A gripper's second finger is moved by this part, which a driven toothed crank turns in the opposite sense. It swings on a fixed 4.95 mm sleeve, the datum, with 3.24 mm of length between its shoulders. The finger's pin, another 4.95 mm sleeve, is 30 mm away. The driven crank's centre is 27 mm to the side; its teeth are module 1.5, 20° pressure angle, 18 to the full circle and thinned by 0.1 mm. It is of anodised 6061-T6, and with both arms straight ahead a gap between its teeth faces the datum. The finger's parallel link, 8.5 mm wide, swings beside the arm in the same layer, from a pivot 20 mm ahead of the datum and 8 mm toward the driven crank. The centres may stray by 0.16 mm. The pin's arm swings from 2.5° to 67° outward from straight ahead, and at stall half of the servo's 1.7 N m passes through the teeth. Dry indoor use with no regular greasing; 600 are needed a year.

Only 64.5° of travel is asked, so a full gear would be mostly unused metal. Seven teeth, 20° apart, reach at least one tooth past the mesh at both ends of the swing, and the rest of the outline is a plain hub and arm.

The blank is laser-cut from 3.04 mm 6061-T6, which leaves 0.2 mm of end play on the sleeve. The teeth are then milled, since a laser edge is too rough to run on. Both pivots finish at 5 mm, for 0.05 mm of play. Bare aluminium teeth would gall without grease, so the part is hard-anodised after machining, 0.025 mm thick. Half of that coat grows outward on each face, so the pivots are reamed 0.025 mm over size and the teeth milled as much thinner; the sheet thickens by the same, which brings the end play down to 0.175 mm. The model below shows the part as machined, before the coat.

The teeth are thinned by 0.1 mm like their partner's. The 0.2 mm of backlash allows the centres to close by 0.2/(2 × tan 20°) = 0.27 mm, more than the 0.16 mm they may stray.

At stall the tooth force is 0.85/0.0135 = 63 N, and root bending about 63/(3.04 × 1.5 × 0.31) = 45 MPa. The 8 mm wide arm sees about 850/32.4 = 26 MPa at most.

The link beside the arm sets its width. At 2.5° their centrelines are 20 × sin 2.5° + 8 × cos 2.5° = 8.86 mm apart. With a 9 mm arm, their half widths would take 4.5 + 4.25 = 8.75 mm. The 0.11 mm left is no more than a laser edge may be off, so the two could rub as the finger shuts. The arm is therefore 8 mm wide, which leaves 0.6 mm.

CAD program (CadQuery, mm):

```python
"""Idle crank."""

import math
import cadquery as cq

THICK = 3.04
MODULE, TEETH, PRESSURE_ANGLE, BACKLASH = 1.5, 18, 20, 0.2
CRANK_L = 30
CRANK_W = 8  # leaves 0.6 beside the finger's link when shut
CRANK_Y = MODULE * TEETH / 2
TOOTH_ROOT = CRANK_Y - 1.45 * MODULE
COAT = 0.025  # hard anodising, of which half grows outward on each face; the part is drawn before it
PIVOT_D = 5 + COAT  # 5 when coated


def polar(r, degrees):
    return r * math.cos(math.radians(degrees)), r * math.sin(math.radians(degrees))


def tooth_flank(middle, side):
    """Root, base, mid-flank and tip points of one involute flank of the tooth at that angle."""
    pitch, alpha = MODULE * TEETH / 2, math.radians(PRESSURE_ANGLE)
    base, involute = pitch * math.cos(alpha), lambda a: math.tan(a) - a
    half = lambda r: math.degrees((math.pi * MODULE - BACKLASH - 2 * COAT) / (4 * pitch) + involute(alpha) - involute(math.acos(min(base / r, 1))))
    return [polar(r, middle + side * half(r)) for r in (pitch - 0.85 * MODULE, base, pitch + 0.2 * MODULE, pitch + MODULE)]


def toothed_sector(teeth):
    """A crank's hub with teeth at these angles, counter-clockwise; the gaps are round at the root."""
    flanks = [(tooth_flank(a, -1), tooth_flank(a, 1)) for a in teeth]
    start = flanks[0][0][0]
    outline = cq.Workplane("XY").moveTo(*start)
    for k, (rise, fall) in enumerate(flanks):
        outline = (
            outline.lineTo(*rise[1])
            .threePointArc(rise[2], rise[3])
            .lineTo(*fall[3])
            .threePointArc(fall[2], fall[1])
            .lineTo(*fall[0])
        )
        if k + 1 < len(teeth):
            outline = outline.threePointArc(polar(TOOTH_ROOT, teeth[k] + 180 / TEETH), flanks[k + 1][0][0])
    return outline.threePointArc(polar(math.hypot(*start), (teeth[0] + teeth[-1]) / 2 + 180), start).close()


IDLE_TEETH = [170 + k * 360 / TEETH for k in range(7)]

arm = cq.Workplane("XY").center(CRANK_L / 2, 0).slot2D(CRANK_L + CRANK_W, CRANK_W).extrude(THICK)

crank = (
    toothed_sector(IDLE_TEETH)
    .extrude(THICK)
    .union(arm)
    .edges("|Z")
    .edges(cq.selectors.BoxSelector((10, -CRANK_W / 2 - 0.1, -1), (CRANK_L / 2, CRANK_W / 2 + 0.1, THICK + 1)))
    .fillet(3)
    .faces(">Z")
    .workplane(origin=(0, 0, 0))
    .pushPoints([(0, 0), (CRANK_L, 0)])
    .hole(PIVOT_D)
)

result = crank
```
